Background: in a small toy rotor, a rocking bar sets the pitch of the blades below it through two short connecting pieces. This is one of them.

- It joins two plastic balls, 2.0 mm across, on necks of 1.1 mm. Their centres are 9.5 mm apart, one above the other, 9 mm from the rotor's axis, and both necks come from the axis side.
- The bar rocks ±15° and the blades ±10°, so both ends must swivel freely.
- Every bit of play becomes an error in the blades' pitch.
- The rotor turns at up to 8,300 rpm, which throws the piece outward, off its balls. It must stay on.
- It is fitted by hand, without tools, and runs dry.
- 400,000 a year, two to a toy.

Screws or pins at this size would cost more than the piece, so each end is an eye that snaps over its ball. Acetal springs back after the snap and slides dry.

The link is 1.2 mm thick, with eyes 3.8 mm across. Each has a spherical seat of 2.05 mm, so the play is only 0.05 mm. Its mouth is 1.75 mm, so the 2.0 mm ball has to spread it by 0.25 mm. A slit of 0.5 mm makes that easy by hand. The slit opens to the side, so the push and pull along the link don't press the ball into it.

The piece weighs about 0.04 g. At full speed it is thrown outward with 0.00004 x 0.009 x 869² = 0.3 N, shared by two eyes.

The slits also let the seats strip off the mould's core pins, so the tool needs no moving parts for them.

CAD program (FreeCAD, mm):

```python
"""Link."""

import FreeCAD as App
import Part
from FreeCAD import Vector

BAR_RISE = 9.5
STUD_BALL = 2.0
LINK_EYE, LINK_T, LINK_W = 3.8, 1.2, 1.3
LINK_THROAT, LINK_SLIT = 1.75, 0.5  # each eye is slit, and springs over its ball
PIVOT_PLAY = 0.05

base = Vector(0, 0, -LINK_T / 2)
eye = Part.makeCylinder(LINK_EYE / 2, LINK_T, base)
throat = Part.makeCylinder(LINK_THROAT / 2, LINK_T, base)
slit = Part.makeBox(LINK_EYE, LINK_SLIT, LINK_T, Vector(0, -LINK_SLIT / 2, -LINK_T / 2))
ball = Part.makeSphere((STUD_BALL + PIVOT_PLAY) / 2)

# the slits open to +y at one end and to -y at the other
ends = [
    App.Placement(Vector(side * BAR_RISE / 2, 0, 0), App.Rotation(Vector(0, 0, 1), side * 90)).toMatrix()
    for side in (1, -1)
]

link = Part.makeBox(BAR_RISE, LINK_W, LINK_T, Vector(-BAR_RISE / 2, -LINK_W / 2, -LINK_T / 2))
link = link.multiFuse([eye.transformed(end) for end in ends]).removeSplitter()
for tool in (throat, slit, ball):
    for end in ends:
        link = link.cut(tool.transformed(end))

result = link.removeSplitter()
Part.show(result)
```
